Between a pulling rope and the crossbar it lifts stands a load cell, which reads true only if it stays in line with the rope; this part holds the cell and swivels on the bar. Taking the bar's axis as datum, two flanged bronze bushes run on the bar, each with a 13.5 mm barrel 5.5 mm long and a flange 16 mm across. They are pressed in from both sides, with their flanges' inner faces 12 mm apart. The cell's lower face is 20.5 mm above the axis; its M6 stud reaches 11 mm down from there, with a 3 mm lock nut on it. The pull is 950 N at every step and 1,430 N at peak, through a swing of 78 deg. It is used indoors, and 40 are made a year.

The bushes set the length, 12 mm between flanges, and a 13.5 mm H7 bore. The cell sets the height. With the top face 15.5 mm above the axis, the lock nut has 5 mm of room under the cell, and the stud has 6 mm of thread. Its tip stops 9.5 mm above the axis, clear of the bushes at 6.75.

The block is 17.5 mm wide, which leaves 2 mm of wall on each side of the bore. Those two walls carry the whole pull: 1,430 / (2 × 2 × 12) = 30 MPa at peak, low for 7075-T6. Below the bore, where the bar bears and the wall bends, there is 2.75 mm.

The M6 hole is tapped right through into the bore, so there is no blind end to clear. Outline and bore are milled from a block in two set-ups, with the corners rounded to 2 mm and a small lead-in at each end of the bore for the bushes.

The model, in FreeCAD:

```python
"""Carrier, lying on its side: the bar's axis is z, with the middle of the length at 0, and up toward the cell is +y."""

import FreeCAD as App
import Part
from FreeCAD import Vector

lead_in = 0.3
carrier_w, carrier_l, carrier_top, carrier_under = 17.5, 12, 15.5, 9.5
bush_d = 13.5
cell_stud = 6


def rims(piece, d):
    """The round edges of a diameter, in their order along z."""
    edges = [e for e in piece.Edges if isinstance(e.Curve, Part.Circle) and abs(e.Curve.Radius - d / 2) < 0.001]
    return sorted(edges, key=lambda e: e.CenterOfMass.z)


def mouths(piece, d):
    """The first and the last edge of a bore along z."""
    return [rims(piece, d)[k] for k in (0, -1)]


carrier = Part.makeBox(carrier_w, carrier_under + carrier_top, carrier_l, Vector(-carrier_w / 2, -carrier_under, -carrier_l / 2))
carrier = carrier.makeFillet(2, [e for e in carrier.Edges if e.BoundBox.ZLength > carrier_l / 2])
carrier = carrier.cut(Part.makeCylinder(bush_d / 2, carrier_l + 2, Vector(0, 0, -carrier_l / 2 - 1)))  # H7
carrier = carrier.makeChamfer(lead_in, mouths(carrier, bush_d))
carrier = carrier.cut(Part.makeCylinder(cell_stud / 2, carrier_top, Vector(0, 0, 0), Vector(0, 1, 0)))  # M6

result = carrier
Part.show(result)
```
